This upper arm of a toy robot also carries a front wheel when the toy is a car.

Datum: shoulder lift axis, mid-arm; x outwards, y back, z up.

- Shoulder block: 6 mm along y, filling x −4 to 2.7 and z −10 to 2.7. It turns on a 2 mm steel pin along y, 12 mm long, which the arm holds. Lift 100°.
- Elbow: axis along x at z −35. Forearm cheeks 4.7 mm apart hold a 2 mm pin; friction must hold a 26 g weapon.
- Wheel: axis along x at y 5.4, z −4. Its steel pin has a knurled shank, 2.5 × 5.5 mm, with the shoulder at x 4.04. The 6.2 mm hub starts at x 4.24; load 6 N.
- Car lock, inside: a torso tab at y 0, z −19, 3.4 high, 5.6 wide at x −4.5, narrowing 3° a side to its tip at x 0.
- Car lock, outside: a 3 mm door peg at y 0, z −23.5, reaching x 2.1.
- Pull: 67 N. 100,000 a year.

Nearly every neighbour arrives from the side, so I pull the mould along x and core the arm from its inner face. Shoulder pocket and tab socket come out that way, the axle hole and the door peg's slot come out through the outer face, and the elbow bore runs right through its tongue; only the lift pin's hole needs a side pin.

The arm is ABS, 9 mm wide. The tab's socket tapers 3° a side like the tab, so the arm wedges on without shake. The door peg's slot is 2.95 mm one way, which grips, and 3.5 mm the other, which forgives error.

At the elbow a tongue 4.4 mm thick turns on the pin in a 1.92 mm bore, 0.08 tight. Its eye has a radius of 4.4 mm, so 67 N on (8.8 − 1.9) × 4.4 = 30 mm² is only 2.2 MPa. The lift pin sits fast in a 1.97 mm hole, and a 6 mm boss backs the axle's 2.46 mm hole. The shoulder pocket cuts into that boss and leaves a wall of only 1.0 mm between pocket and hole.

CAD program (CadQuery, mm):

```python
"""Left upper arm."""

import math
import cadquery as cq

WALL = 1.6
DRAFT = 1
LUG_DRAFT = 0.6
PLAY = 0.15  # at each side of a tongue, and round an inlay
FRICTION = 0.08
CATCH = 0.05  # a peg that locks the car is this tight between the flats of its slot
LEAD_IN = 0.3
PIN = 2
RIVET = 2.5
LOCK_PEG = 3
PIN_HOLE, RIVET_HOLE = PIN - 0.03, RIVET - 0.04  # the crests of a knurl stand 0.05 proud of its shank, and bite into these bores
EYE_HOLE = PIN - FRICTION
HINGE_PINS = {"Shoulder pin": (12, 3.5)}
RIVET_SHANK = 5.5
WHEEL = 30
TRACK_IN = 33
HUB = 6.2
AXLE_PLAY = 0.2
HUB_PROUD = 0.8  # the hub stands out past the rim of the tyre, so that the rim cannot rub
AXLE_Z = WHEEL / 2
SPINE_Z = 14
ARM_TAB_HALF = 2.8
ARM_TAB_TAPER = 3
ARM_PEG = (19.5, 9.6)  # it plugs into the upper arm
CARRIER_ROOT, SHOULDER_Z, CARRIER = (18, 11), -3, 16
SHOULDER_REACH, LIFT_Z, BLOCK_HALF, BLOCK_EYE = 14.3, 7, 3, 2.7
LIFT_STOP = -0.8
ARM_HALF, UPPER_ARM, ELBOW_TONGUE, ELBOW_EYE = 4.5, 35, 2.2, 4.4
FRONT_AXLE, AXLE_BOSS = (5.4, -4), 6
LIFT_BOSS, LIFT_BOSS_Y = 4.8, 6.9
UPPER_ARM_BACK = [(-4.6, 4.4), (4.6, 4.4), (6.2, 2.8), (6.2, -16), (5.6, -18), (5.6, -27)]
UPPER_ARM_FRONT = [(-5.6, -27), (-5.6, -19), (-6.3, -17), (-6.3, -7), (-5.7, -6.3), (-6.3, -5.6), (-6.3, -2.6), (-5.7, -1.9), (-6.3, -1.2), (-6.3, 2.7)]
ARM_SOCKET, ARM_SOCKET_FLOOR = (-26.6, -13), 2.5  # it takes the torso's tab
ARM_PANEL = [(-3.4, -21), (3.4, -21), (3.4, -26.5), (-3.4, -26.5)]
SIDE = cq.Plane.named("YZ")
BACK = cq.Plane((0, 0, 0), (-1, 0, 0), (0, 1, 0))
CARRIER_STOWED = 180 - math.degrees(math.asin((CARRIER_ROOT[1] + SPINE_Z + FRONT_AXLE[0] - AXLE_Z) / CARRIER))
STOWED = cq.Vector(math.cos(math.radians(CARRIER_STOWED)), -math.sin(math.radians(CARRIER_STOWED)))  # the way in which a stowed carrier points
ARM_STOWED = cq.Vector(*CARRIER_ROOT) + STOWED * CARRIER + cq.Vector(SHOULDER_REACH, 0)
AXLE_SEAT = TRACK_IN - HUB_PROUD - AXLE_PLAY
LIFT_BORE = (BACK, (0, 0), PIN_HOLE, LIFT_BOSS_Y, LIFT_BOSS_Y - HINGE_PINS["Shoulder pin"][0] - 0.2)
ARM_SLOT = (SIDE, (0, -SHOULDER_Z - LIFT_Z - ARM_PEG[0 + 1] if False else -SHOULDER_Z - LIFT_Z - ARM_PEG[0]), (LOCK_PEG - CATCH, LOCK_PEG + 0.5), ARM_HALF - 0.5, 0)


def box(u0, u1, v0, v1):
    return [(u0, v0), (u1, v0), (u1, v1), (u0, v1)]


def lobe(before, centre, radius, after):
    """Corners that lead an outline from one point anticlockwise round an eye to the next."""
    def touch(point, way):
        du, dv = point[0] - centre[0], point[1] - centre[1]
        return math.atan2(dv, du) + way * math.acos(radius / math.hypot(du, dv))

    start = touch(before, 1)
    step = (touch(after, -1) - start) % math.tau / 4
    reach = radius / math.cos(step)
    return [(centre[0] + reach * math.cos(start + k * step), centre[1] + reach * math.sin(start + k * step), radius) for k in (1, 3)]


def sketch(plane, points, height=0, inset=0):
    """The wire of an outline, set in all round by inset."""
    spots = [cq.Vector(p[0], p[1], height) for p in points]
    hand = math.copysign(1, sum(a.cross(b).z for a, b in zip(spots, spots[1:] + spots[:1])))
    corners = []
    for k, spot in enumerate(spots):
        come, go = (spot - spots[k - 1]).normalized(), (spots[(k + 1) % len(spots)] - spot).normalized()
        turn = math.atan2(come.cross(go).z, come.dot(go))
        tip = spot + cq.Vector(0, 0, hand).cross(come + go) * (inset / (1 + come.dot(go)))
        if len(points[k]) == 2:
            corners.append([tip])
            continue
        radius = max(points[k][2] - inset * hand * math.copysign(1, turn), 0.2)
        leg = radius * math.tan(abs(turn) / 2)
        corners.append([tip - come * leg, tip + (go - come).normalized() * (radius / math.cos(turn / 2) - radius), tip + go * leg])
    edges = []
    for corner, following in zip(corners, corners[1:] + corners[:1]):
        if len(corner) == 3:
            edges.append(cq.Edge.makeThreePointArc(*corner))
        if (following[0] - corner[-1]).Length > 1e-5:
            edges.append(cq.Edge.makeLine(corner[-1], following[0]))
    return cq.Wire.assembleEdges(edges).moved(cq.Location(plane))


def slope(degrees):
    return math.tan(math.radians(degrees))


def stack(plane, points, levels):
    """An outline lofted through levels (height, inset)."""
    return cq.Solid.makeLoft([sketch(plane, points, *level) for level in levels], True)


def turned(plane, centre, profile):
    """A profile (radius, height) revolved about the plane's normal."""
    body = cq.Workplane("XZ").polyline(profile).close().revolve(360, (0, 0, 0), (0, 1, 0))
    return body.val().moved(cq.Location(plane) * cq.Location((*centre, 0)))


def rod(plane, centre, diameter, start, end):
    return cq.Workplane(plane).workplane(offset=start).moveTo(*centre).circle(diameter / 2).extrude(end - start)


def barrel(plane, centre, diameter, half):
    """A hinge's barrel, drafted both ways from its middle."""
    end = diameter / 2 - half * slope(DRAFT)
    return turned(plane, centre, [(0, -half), (end, -half), (diameter / 2, 0), (end, half), (0, half)])


def core_pin(plane, centre, diameter, mouth, floor, reach=0.6):
    """A bore or slot with a lead-in at its mouth, carried on outward by reach."""
    out = math.copysign(1, mouth - floor)
    if isinstance(diameter, tuple):
        u, v = (size / 2 for size in diameter)
        points = box(centre[0] - u, centre[0] + u, centre[1] - v, centre[1] + v)
        return stack(plane, points, [(floor, 0), (mouth - out * LEAD_IN, 0), (mouth, -LEAD_IN), (mouth + out * reach, -LEAD_IN)])
    r = diameter / 2
    return turned(plane, centre, [(0, floor), (r, floor), (r, mouth - out * LEAD_IN), (r + LEAD_IN, mouth), (r + LEAD_IN, mouth + out * reach), (0, mouth + out * reach)])


def pocket(plane, points, start, end, draft=DRAFT):
    """The tool for a pocket: an outline extruded with draft."""
    return stack(plane, points, [(start, 0), (end, abs(end - start) * slope(draft))])


def make_left_upper_arm():
    side = [*UPPER_ARM_FRONT, *UPPER_ARM_BACK, *lobe(UPPER_ARM_FRONT[0], (0, -UPPER_ARM), ELBOW_EYE, UPPER_ARM_BACK[-1])[::-1]]
    slot, step = BLOCK_HALF + PLAY, -UPPER_ARM + 6.8

    # drafted both ways from its plane, with chamfered edges
    edge, rise = 0.7, ARM_HALF * slope(DRAFT)
    levels = [(-ARM_HALF, rise + edge), (edge - ARM_HALF, rise), (0, 0), (ARM_HALF - edge, rise), (ARM_HALF, rise + edge)]
    arm = (
        cq.Workplane(obj=stack(SIDE, side, levels))
        .union(barrel(SIDE, FRONT_AXLE, AXLE_BOSS, ARM_HALF))
        .union(rod(BACK, (0, 0), LIFT_BOSS, LIFT_BOSS_Y - 1, LIFT_BOSS_Y))
    )

    for way in (1, -1):
        arm = arm.cut(pocket(SIDE, box(-9, 9, -UPPER_ARM - 9, step), way * ELBOW_TONGUE, way * 6, draft=-15))

    taper = (ARM_SOCKET_FLOOR + ARM_HALF) * slope(ARM_TAB_TAPER)
    socket = [(-ARM_HALF, -LEAD_IN), (LEAD_IN - ARM_HALF, LEAD_IN * slope(ARM_TAB_TAPER)), (ARM_SOCKET_FLOOR, taper)]
    seat = AXLE_SEAT - ARM_STOWED.x
    arm = (
        arm.cut(pocket(SIDE, box(-slot, slot, -LIFT_Z - 4.4, BLOCK_EYE + 0.2), ARM_HALF - WALL, -ARM_HALF, draft=-LUG_DRAFT))
        .cut(pocket(SIDE, box(-slot - 0.1, slot + 0.1, 0, 6), LIFT_STOP, -ARM_HALF - 1, draft=-LUG_DRAFT))
        .cut(stack(SIDE, box(-ARM_TAB_HALF, ARM_TAB_HALF, *ARM_SOCKET), socket))
        .cut(pocket(SIDE, ARM_PANEL, ARM_HALF, ARM_HALF - 0.5, draft=20))
        .cut(rod(SIDE, FRONT_AXLE, HUB + 0.6, seat, ARM_HALF + 1))
    )

    elbow = (0, -UPPER_ARM)
    for hole in (
        LIFT_BORE,
        ARM_SLOT,
        (SIDE, FRONT_AXLE, RIVET_HOLE, seat, seat - RIVET_SHANK),
        (SIDE, elbow, EYE_HOLE, ELBOW_TONGUE, 0),
        (SIDE, elbow, EYE_HOLE, -ELBOW_TONGUE, 0),
    ):
        arm = arm.cut(core_pin(*hole))
    return arm


result = make_left_upper_arm()
```
